- Holds up the free end of a cleanroom cart's earthing chain. The operator lifts the chain off by hand when it should drag on the floor as a second earth path.
- It hangs under the front rail, a 30 mm wide 304 stainless tube with its flat underside 200 mm above the floor.
- The chain's other end is held captive on the same rail, 184 mm away.
- End link: 2.5 mm wire, 10 mm wide outside and 5 mm inside, 24 mm pitch.
- The link must come off without tools but stay on while the cart rolls.
- Load: part of the weight of a 26 g chain.
- Wiped with isopropanol and deionised water. No coating that flakes, and no pocket that holds liquid.
- One per cart, 200 a year.

A U of bent wire does the whole job with one leg welded to the rail and the other left short. The short leg ends 4 mm below the rail, so the link's 2.5 mm wire passes through the gap with 1.5 mm to spare.

While the cart rolls, the link lies in the bottom of the U. It has to rise 12 mm to reach the tip of the short leg, so the chain's own weight keeps it on and no latch is needed.

The wire is 4 mm thick and goes into the link's 5 mm opening with half a millimetre on each side. It is bent to an inside radius of 4 mm, one wire thickness, which leaves 8 mm between the legs for the link to move up.

Bare 304 welds to the rail and stands the wipes. The hook reaches 20 mm below the rail, still 180 mm clear of the floor.

The model, in FreeCAD:

```python
"""Chain hook. The chain's last link lifts off it, to drag on the floor.

The origin is the centre of the bend; the rail's underside is at z = 12.
"""

import FreeCAD as App
import Part
from FreeCAD import Vector

HOOK_WIRE, HOOK_R, HOOK_DROP = 4, 6, 12
HOOK_GAP = 4  # under the rail, lets the end link out
gap = HOOK_GAP

leg = Part.makeCylinder(HOOK_WIRE / 2, HOOK_DROP, Vector(-HOOK_R, 0, 0))
tip = Part.makeCylinder(HOOK_WIRE / 2, HOOK_DROP - gap, Vector(HOOK_R, 0, 0))

# The bend runs from the leg, down and round to the tip
circle = Part.makeCircle(HOOK_WIRE / 2, Vector(-HOOK_R, 0, 0), Vector(0, 0, 1))
section = Part.Face(Part.Wire(circle))
bend = section.revolve(Vector(0, 0, 0), Vector(0, -1, 0), 180)

wire = leg.multiFuse([bend, tip]).removeSplitter()

result = wire
Part.show(result)
```
